If the control fails, this part ends the turning of a heavy arm by striking a steel post, from either side. The arm turns at up to 100° a second, with a load of 260 kg as far as 3.36 m from the axis. It works up to 180° either way, and the post stops it 5° later. It hangs under a turning iron table on four M12 screws from above, 316 mm ahead of the axis and at ±18 and ±54 mm across; the post is Ø44, stands from 30 to 80 mm below the table and is met at a radius of 391 mm, where the drive's lasting torque pushes with 19 kN and its peak with 49 kN. A fixed Ø520 flange rises to 40 mm below the table, a lever passes 80 mm below it, the Ø30 head of the lever's pivot screw reaches up to 65 mm below it at a radius of 316 mm, and one dog goes on each of 400 arms a year, in a dusty hall.

The dog must reach outwards and down past the fixed flange, so it is a block with a nose. Cast in ductile iron it needs little more than a milled top and four threads.

The casting starts 294 mm from the axis, clear of the flange. It drops to a 14 mm plate whose underside lies 60 mm below the table: 20 mm above the lever, 5 mm above the head of its pivot screw, and well within the post's height. The plate narrows to a nose 30 mm wide, and a sloping rib ties it to the block.

The nose's root is the weakest section. The lasting push bends it to about 130 MPa. The peak gives 49 kN × 17 mm / 2500 mm³ = 330 MPa, around the yield of common grades, and the screws slip in their clearance holes well before that. I accept that for a push from rest: the dog and its screws are then replaced.

A crash at full speed is another matter, and the dog as drawn does not stop it. The load, 3.36 m out, moves at 5.9 m/s and carries 4.5 kJ; the arm itself brings that to some 8 kJ. The load's share alone takes 91 mm to spend at 49 kN, and the nose breaks after a few. No dog within this brief does. The 5° past the arm's work are only 34 mm at the post, and to spend the crash there takes 8 kJ / 34 mm + 49 kN, about 280 kN. The post is met 75 mm outside the row of screws, so each outer screw gets two thirds of the push. Even an M12 of class 12.9 shears at some 60 kN, which is 90 kN at the nose. A stronger nose alone therefore doesn't help.

I put the choice to the lead engineer. Either way the stop needs a crushable buffer between nose and post, and a seat in the table that takes the push off the screws. If the arm may run 9° past its work, the buffer can give 60 mm, and nose, seat, post, lever and pivot must hold 8 kJ / 60 mm + 49 kN = 180 kN. For the nose's root that means about 10 000 mm³, four times what it has. The post must then be held further round, by at least the other 26 mm and the thickness of the crushed buffer, which takes a longer lever. If the 5° stand, the post moves only by the thickness of the crushed buffer, but all these parts must hold 280 kN, and the nose's root needs about 16 000 mm³. I advise the 9°. Until this is settled the dog must not be made: the model below is sized for a push from rest only, with the weak nose, the four M12 screws and no buffer.

The part in CadQuery (millimetres):

```python
"""Stop dog. X points ahead from the table's axis and Z up; the table's underside lies at Z = 322."""

import math
import cadquery as cq

PITCH = 1.75  # M12
TAP_DRILL = 10.2

TABLE_UNDER = 322
DOG_SPOTS = [(316, v) for v in (-54, -18, 18, 54)]
DOG_UNDER, DOG_TIP = 262, (374, 436, 15)  # tip: from, to, half as wide
half = [(DOG_TIP[1], DOG_TIP[2]), (DOG_TIP[0], DOG_TIP[2]), (340, 78), (294, 78)]
DOG_PLATE = half + [(x, -y) for x, y in reversed(half)]


def drafted_block(x0, x1, width, start, end, r):
    """An upright block with rounded corners and 2 degrees of draft."""
    return (
        cq.Workplane("XY", origin=((x0 + x1) / 2, 0, start))
        .placeSketch(cq.Sketch().rect(x1 - x0, width).vertices().fillet(r))
        .extrude(end - start, taper=2)
    )


plate = (
    cq.Workplane("XY", origin=(0, 0, DOG_UNDER))
    .placeSketch(cq.Sketch().polygon(DOG_PLATE + DOG_PLATE[:1]).vertices().fillet(6))
    .extrude(14, taper=2)
)
block = drafted_block(296, 338, 152, DOG_UNDER + 10, TABLE_UNDER, 6)
rib = drafted_block(330, DOG_TIP[1] - 4, 16, DOG_UNDER + 10, TABLE_UNDER - 8, 4)

# the rib joins the casting with a fillet where the two meet
on_block = cq.selectors.BoxSelector((336, -9, DOG_UNDER + 13), (338, 9, TABLE_UNDER - 7))
on_plate = cq.selectors.BoxSelector((338, -9, DOG_UNDER + 13.9), (DOG_TIP[1] - 3, 9, DOG_UNDER + 14.1))
casting = plate.union(block).union(rib).edges(on_block + on_plate).fillet(5)

# the rib slopes down to the tip
slope = (
    cq.Workplane("XZ")
    .polyline([
        (338, TABLE_UNDER - 8),
        (DOG_TIP[1], DOG_UNDER + 18),
        (DOG_TIP[1], TABLE_UNDER),
        (338, TABLE_UNDER),
    ])
    .close()
    .extrude(10, both=True)
)
casting = casting.cut(slope)

# Threads stand plain at their major diameter; blind ones are drilled three pitches deeper.
result = (
    casting.copyWorkplane(cq.Workplane("XY", origin=(0, 0, TABLE_UNDER)))
    .pushPoints(DOG_SPOTS)
    .cboreHole(TAP_DRILL, 12, 20, depth=20 + math.ceil(3 * PITCH))
)
```
